A telescope mount is aimed by turning its upper part up to 3.5 degrees each way about a vertical pivot, and this piece, 200 a year, holds the two opposed M8 hand screws that push it. Measured from the pivot's axis and the fixed base's top face, both screws lie on one level line 138 mm behind the pivot and 19 mm up, and press on a tail that is 24 mm wide, ends 146 mm from the pivot and has its underside 9 mm above the base. The base is 13 mm thick, can be drilled from below and is 82 mm wide here, ending 152 mm behind the pivot, while a turning disc of 110 mm radius lies in front; each screw pushes with up to 600 N, outdoors in dew.

Two ears joined by a low web make one U, so the thrust of the two tightened screws closes within the piece. It is milled from 6061-T6 flat bar and anodised against dew.

The tail sets the gap. At 3.5 degrees its corner swings out to 12 cos 3.5° + 146 sin 3.5° = 20.9 mm, so the ears stand 22 mm from the centre. The web is 7.5 mm thick and passes 1.5 mm under the tail.

Each ear is 16 mm thick, which gives the M8 screw two diameters of thread. At the ear's root, 600 N on an 11.5 mm arm bends a 22 × 16 mm section with about 7 MPa. The web is the weaker part: the same thrust, 15.25 mm above its mid-plane, bends its 22 × 7.5 mm section with 44 MPa and pulls it with 4 MPa more. These 48 MPa are a fifth of the 240 MPa at which 6061-T6 yields, and even without the base's help each ear leans out only 0.06 mm at its screw.

Two M5 threads enter from below, 30 mm each side of the centre, under the ears where the metal is deepest. Their drilled holes end 2.6 mm short of the M8 holes.

The model, in FreeCAD:

```python
"""Azimuth block. The origin is on the pivot's axis at the base's underside, 13 below the base's top face; y runs to the rear and z up."""

import FreeCAD as App
import Part
from FreeCAD import Vector

PITCH = {2: 0.4, 3: 0.5, 4: 0.7, 5: 0.8, 6: 1, 8: 1.25, 10: 1.5, 12: 1.75}
BASE_T = 13
BASE_REAR = 152
DISC_T = 9
DISC_TOP = BASE_T + DISC_T
AZ_SCREW = (138, 32)
AZ_EAR_IN, AZ_EAR_OUT, AZ_EAR_W, AZ_EAR_TOP = 22, 38, 22, 41

AZ_BLOCK_HOLES = [(s * (AZ_EAR_IN + AZ_EAR_OUT) / 2, AZ_SCREW[0]) for s in (1, -1)]


def rounded(x0, x1, y0, y1, z0, z1, r=0):
    """A box whose upright edges have the radius r."""
    box = Part.makeBox(x1 - x0, y1 - y0, z1 - z0, Vector(x0, y0, z0))
    if r:
        box = box.makeFillet(r, [e for e in box.Edges if e.BoundBox.ZLength > (z1 - z0) / 2])
    return box


def bore(shape, places, way, d, depth):
    """Holes that start at the places and run into the shape along way."""
    return shape.cut([Part.makeCylinder(d / 2, depth, p, way) for p in places])


def tap(shape, places, way, m, depth, drilled=None):
    """A blind thread; the tap drill goes three pitches deeper."""
    shape = bore(shape, places, way, m - PITCH[m], drilled or depth + 3 * PITCH[m])
    return bore(shape, places, way, m, depth)


block = rounded(-AZ_EAR_OUT, AZ_EAR_OUT, AZ_SCREW[0] - AZ_EAR_W / 2, AZ_SCREW[0] + AZ_EAR_W / 2, BASE_T, AZ_EAR_TOP, 6)
block = block.cut(rounded(-AZ_EAR_IN, AZ_EAR_IN, 0, BASE_REAR, DISC_TOP - 1.5, AZ_EAR_TOP))
block = bore(block, [Vector(AZ_EAR_OUT, *AZ_SCREW)], Vector(-1, 0, 0), 8, 2 * AZ_EAR_OUT)
block = tap(block, [Vector(x, y, BASE_T) for x, y in AZ_BLOCK_HOLES], Vector(0, 0, 1), 5, 10)

result = block.removeSplitter()
Part.show(result)
```
